- Closes the rod end of a small double-acting air cylinder in a gripper and seals round its rod.
- Datum: the cylinder's axis and the open face of its body.
- Seat: a recess 66 mm across and 10 mm deep, with a 1 mm chamfer at its mouth. Its floor is a ring-shaped shoulder down to 64.5 mm.
- A flat steel plate is bolted over the open face. It has a 32 mm hole in the middle and must lie tight on the body.
- Rod: 17.8 mm across, ground and hardened, with a 1 mm chamfer on its end, 15 mm of stroke. It is guided elsewhere, with 0.1 mm of play all round.
- Air up to 0.8 MPa from inside; dry, 5 to 40 °C.
- The seals should be standard O-rings with a 2.5 mm cord.
- Wanted: 200 a year, replaceable when the plate is off.

At 0.8 MPa the air pushes the gland outward with about 2.5 kN. The steel plate takes that, so the gland needs no screws or threads, and a plain ring turned from aluminium will do. It is 9.8 mm long in a 10 mm recess; the 0.2 mm lets the plate seat on the body and not on the gland.

Each O-ring has a groove 3.4 mm wide at mid-length. The outer one leaves 2.0 mm for the 2.5 mm cord, a 20% squeeze, as nothing moves there. The inner one leaves 2.15 mm, or 14%, to keep friction on the rod low.

The gland must not guide the rod, or the hardened steel would wear it. Its bore is 18 mm and its outside 65.8 mm, so it has 0.1 mm of play all round at both and can shift with the rod. The edges of both end faces have 0.5 mm chamfers, which lead the gland into its recess and onto the rod. The O-rings stand out from the gland, by 0.6 mm on its outside and 0.45 mm in its bore, so its own chamfers can't lead them in; the 1 mm chamfers at the recess's mouth and on the rod's end do.

The model, in FreeCAD:

```python
"""Grip gland. Shuts the cylinder round its rod; the steel plate keeps it in."""

import FreeCAD as App
import Part
from FreeCAD import Vector

GLAND_D = 66
GLAND_L = 10
MANDREL_BORE = 18
PUSH_ROD_D = MANDREL_BORE - 0.2


def half_section(points):
    """Radius, height and, where there is one, the chamfer of each corner of a turned piece."""
    corners = [Vector(p[0], 0, p[1]) for p in points]
    outline = []
    for i, p in enumerate(points):
        corner = corners[i]
        if len(p) == 3:
            before = (corners[i - 1] - corner).normalize()
            after = (corners[(i + 1) % len(corners)] - corner).normalize()
            outline += [corner + before * p[2], corner + after * p[2]]
        else:
            outline.append(corner)
    return Part.Face(Part.makePolygon(outline + outline[:1]))


def groove(r, root, z, width):
    """Four corners of a half section, upward along the radius r."""
    return [(r, z - width / 2), (root, z - width / 2), (root, z + width / 2), (r, z + width / 2)]


def turned(points):
    return half_section(points).revolve(Vector(0, 0, 0), Vector(0, 0, 1), 360)


r, bore, length = GLAND_D / 2 - 0.1, PUSH_ROD_D / 2 + 0.1, GLAND_L - 0.2

result = turned([
    (bore, 0, 0.5),
    (r, 0, 0.5),
    *groove(r, GLAND_D / 2 - 2, GLAND_L / 2, 3.4),
    (r, length, 0.5),
    (bore, length, 0.5),
    *groove(bore, PUSH_ROD_D / 2 + 2.15, GLAND_L / 2, 3.4)[::-1],
])
Part.show(result)
```
